The drone's avionics stand on an open deck and need a removable cover against rain and sun; 50 a year. Datum: the hub's axis at deck level, x to the nose, z up.

Below the deck's rim, side panels form an octagon 790 mm across flats, one flat facing forward; carry that line on. M4 posts end at z 20 (x 0, y ±364), z 50 (x -215, y 0) and z 40 (x 322, y ±16). The last two also carry an antenna mast whose 42 mm foot stands on the cover, with a 4 mm cable entering at x 307, y 0.

Eight arms leave at 22.5° and every 45° on. Their screw heads, 10.5 mm wide and 3.3 mm high, lie 295 and 417 mm out, 27 mm to each side of the arm's axis, and must stay in view. Electronics and cables reach z 64 near the axis.

A shell nearly 800 mm across, at 50 a year, calls for vacuum forming: one raised tool and a trimming jig. ASA sheet keeps its colour in the sun. The wall is 1.45 mm, and flat facets stiffen it, which meet each other in plain creases and the side walls at 9 mm radii. The side walls lean 4° so that it leaves the tool.

The octagon's corners would land on the outer screw heads at 417 mm. So each arm gets a notch 84 mm wide, running outward from 228 to 240 mm off the axis, which leaves both screw rows open to view.

The roof rises to about 127 mm above the deck toward the nose and falls toward the tail. At the side and tail posts a dimple brings the sheet down to the post. At the mast a flat-floored pocket does the same and seats the 42 mm foot. Five 4.5 mm holes take the screws, and a 7 mm hole the cable with its grommet.

The model, in build123d:

```python
"""Canopy. The origin lies on the hub's axis, level with the arms: 44.66 mm below the deck."""

import math
from functools import cache
from build123d import *

ARM_ANGLES = [22.5 + 45 * k for k in range(8)]
CLEAR = {3: 3.4, 4: 4.5, 5: 5.5, 6: 6.6, 8: 9}
SOCKET_H = 84
HUB_FLATS = 790
PLATE_T = 2.66
APOTHEM = HUB_FLATS / 2
INNER_Z = SOCKET_H / 2
DECK_Z = INNER_Z + PLATE_T
CANOPY_WALL, CANOPY_DRAFT, CANOPY_ROUND, CANOPY_SEAM = 1.45, 4, 9, 0.3
LEAN = math.tan(math.radians(CANOPY_DRAFT))
ROOF_FRONT, ROOF_REAR, SHOULDER = (170, 132, 172), (-152, 120, 132), (105, 185, 150)
CREASE_TAIL, GABLE, NOSE_CORNER, STEP_FOOT = (-345, 200, 86), (285, 268, 84), (APOTHEM, 163, 83), (-195, 60, 104)
SIDE_EAVE, SIDE_CREASE, TAIL_EAVE = (0, APOTHEM, 62), (0, 262, 87), (-APOTHEM, 0, 82)
VEE_TIP, VEE_EDGE, VEE_FOOT, VEE_DEPTH = (135, 0, 168), (-152, 95, 132), (-152, 75, 127), 5
NOTCH_W, NOTCH_ENDS = 84, [232, 240, 240, 228]
MAST_X = 322
MAST_SCREW_Y = 16
MAST_CABLE_X = -15
MAST_CABLE_HOLE = 7
CANOPY_POSTS = {"Side post": (20, [(0, 364), (0, -364)]), "Tail post": (50, [(-215, 0)]), "Mast post": (40, [(MAST_X, MAST_SCREW_Y), (MAST_X, -MAST_SCREW_Y)])}
POCKET_Z = DECK_Z + CANOPY_POSTS["Mast post"][0] + CANOPY_WALL
UP = (Align.CENTER, Align.CENTER, Align.MIN)


def polar(r, angle, w=0):
    """The point r along a ray at that angle, and w to its left."""
    p = Vector(r, w).rotate(Axis.Z, angle)
    return (p.X, p.Y)


def across(p):
    return (p[0], -p[1], p[2])


def facet(a, b, c):
    """The plane through three corners, facing up."""
    normal = (Vector(b) - Vector(a)).cross(Vector(c) - Vector(a))
    return Plane(origin=a, z_dir=normal if normal.Z > 0 else -normal)


def drafted(at, facing):
    return Plane(origin=(*at, DECK_Z), z_dir=(*polar(1, facing), LEAN))


def blend(a, b, radius=CANOPY_ROUND, steps=3):
    """The narrow facets that round the edge between two others."""
    turn = a.z_dir.get_angle(b.z_dir)
    centre = a.intersect(b).position - (a.z_dir + b.z_dir).normalized() * radius / math.cos(math.radians(turn / 2))
    normals = [a.z_dir.rotate(Axis((0, 0, 0), a.z_dir.cross(b.z_dir)), turn * k / steps) for k in range(1, steps)]
    return [Plane(origin=centre + n * radius, z_dir=n) for n in normals]


def faceted(planes, inset, foot=0, keep=Keep.TOP):
    """What the planes leave of a block on the left side."""
    with BuildPart() as block:
        with Locations((0, 0, foot)):
            Box(1000, 500, 300, align=(Align.CENTER, Align.MIN, Align.MIN))
        for plane in planes:
            split(bisect_by=plane.offset(-inset), keep=keep)
    return block.part


def notch_line(k, grow, plane, lift):
    """The outline of arm k's notch, lifted above the facet that it cuts."""
    def on_wall(r, turn):
        radius = NOTCH_W / 2
        for _ in range(4):
            x, y = polar(r - radius * math.sin(turn), ARM_ANGLES[k], radius * math.cos(turn))
            z = (plane.origin.dot(plane.z_dir) - x * plane.z_dir.X - y * plane.z_dir.Y) / plane.z_dir.Z + lift
            radius = NOTCH_W / 2 + grow + LEAN * (z - DECK_Z)
        return Vector(x, y, z)

    bend = [on_wall(NOTCH_ENDS[k] + NOTCH_W / 2, math.pi * i / 8) for i in range(9)]
    a, b = on_wall(450, 0), on_wall(450, math.pi)
    return Wire([Edge.make_line(a, bend[0]), Edge.make_spline(bend, [bend[0] - a, b - bend[-1]]), Edge.make_line(bend[-1], b), Edge.make_line(b, a)])


def notch_lip(k, plane, inset):
    """The flare that rounds a notch's edge."""
    r = CANOPY_ROUND - inset
    rows = ((-2, -0.73 * r - 3.5), (0.27 * r, -0.27 * r), (0.73 * r + 3.5, 2))
    return Solid.make_loft([notch_line(k, inset + grow, plane.offset(-inset), lift) for grow, lift in rows], ruled=True)


@cache
def canopy_body(inset, foot):
    """The canopy as a solid: its outside, or, set in by the wall, the forming tool."""
    ahead, aside = Vector(1, 0, 0), Vector(0, 1, 0)
    walls = [drafted(polar(APOTHEM, 45 * k), 45 * k) for k in range(5)]
    nose, brow = facet(ROOF_FRONT, across(ROOF_FRONT), NOSE_CORNER), facet(ROOF_FRONT, GABLE, NOSE_CORNER)
    side, tail = facet(SIDE_EAVE, ahead + SIDE_EAVE, SIDE_CREASE), facet(STEP_FOOT, across(STEP_FOOT), TAIL_EAVE)
    roof, band = facet(ROOF_FRONT, across(ROOF_FRONT), ROOF_REAR), facet(ROOF_FRONT, ROOF_REAR, SHOULDER)
    flank, cheek = facet(SHOULDER, CREASE_TAIL, GABLE), facet(ROOF_FRONT, SHOULDER, GABLE)
    step, hip = facet(ROOF_REAR, across(ROOF_REAR), STEP_FOOT), facet(ROOF_REAR, CREASE_TAIL, STEP_FOOT)
    eaves = [p for top, k in ((nose, 0), (brow, 1), (side, 1), (side, 2), (side, 3), (tail, 3), (tail, 4)) for p in blend(top, walls[k])]
    corner = Vector(MAST_X - 30, 26, POCKET_Z)  # of the mast's pocket
    floor, back, jamb = Plane.XY.offset(POCKET_Z), facet(corner, corner + aside, corner + (-1, 0, 2)), facet(corner, corner + (5, 1, 0), corner + (0, 3, 7))
    with BuildPart() as crown:
        add(faceted([*walls, nose, brow, roof, band, flank, cheek, *eaves[:4]], inset, foot, Keep.BOTTOM))
        add(faceted([step, hip], inset), mode=Mode.SUBTRACT)
        add(faceted([roof.offset(-VEE_DEPTH), facet(VEE_TIP, VEE_EDGE, VEE_FOOT)], inset), mode=Mode.SUBTRACT)
        add(faceted([floor, back, jamb, *blend(floor, back, -6), *blend(floor, jamb, -6), *blend(back, jamb, -12)], inset), mode=Mode.SUBTRACT)
        for lips in zip(blend(nose, back), blend(nose, jamb)):
            add(faceted([floor.offset(1), *lips, *blend(*lips, -14, 2)], inset), mode=Mode.SUBTRACT)
        for k, top in ((0, nose), (0, brow), (1, flank), (2, flank), (3, hip)):
            add(notch_lip(k, top, inset), mode=Mode.SUBTRACT)
    with BuildPart() as deck:
        add(faceted([*walls, brow, side, tail, *eaves[2:], Plane((0, 0, 0), z_dir=polar(1, -49))], inset, foot, Keep.BOTTOM))
        for k, top in ((1, side), (2, side), (3, tail)):
            add(notch_lip(k, top, inset), mode=Mode.SUBTRACT)
    with BuildPart() as body:
        add(crown.part)
        add(deck.part)
        for k, end in enumerate(NOTCH_ENDS):
            angle, grow = ARM_ANGLES[k], inset + 150 * LEAN
            with BuildSketch(Plane.XY.offset(DECK_Z + 150)):
                with Locations(Rot(0, 0, angle) * Pos(end + 200, 0)):
                    SlotOverall(400 + 2 * grow, NOTCH_W + 2 * grow)
            extrude(amount=-190, taper=CANOPY_DRAFT, mode=Mode.SUBTRACT)
            corners = [blend(drafted(polar(0, angle, s * NOTCH_W / 2), angle - 90 * s), walls[k + (s > 0)], steps=4) for s in (1, -1)]
            for mouth in zip(*corners):
                add(faceted(mouth, inset), mode=Mode.SUBTRACT)
        mirror(about=Plane.XZ)
        for height, places in (CANOPY_POSTS["Side post"], CANOPY_POSTS["Tail post"]):  # a dimple for each screw
            with Locations([(x, y, DECK_Z + height + CANOPY_WALL - inset) for x, y in places]):
                Cone(6 + inset / 3, 21 + inset / 3, 10, align=UP, mode=Mode.SUBTRACT)
    return body.part


CANOPY_HOLES = [(CLEAR[4], (x, y, DECK_Z + height + CANOPY_WALL)) for height, places in CANOPY_POSTS.values() for x, y in places] + [(MAST_CABLE_HOLE, (MAST_X + MAST_CABLE_X, 0, POCKET_Z))]

outside, inside = canopy_body(0, DECK_Z + CANOPY_SEAM), canopy_body(CANOPY_WALL, DECK_Z - 15)
with BuildPart() as canopy:
    add(outside)
    add(inside, mode=Mode.SUBTRACT)
    for d, at in CANOPY_HOLES:
        with Locations(at):
            Cylinder(d / 2, 6, mode=Mode.SUBTRACT)

result = canopy.part
```
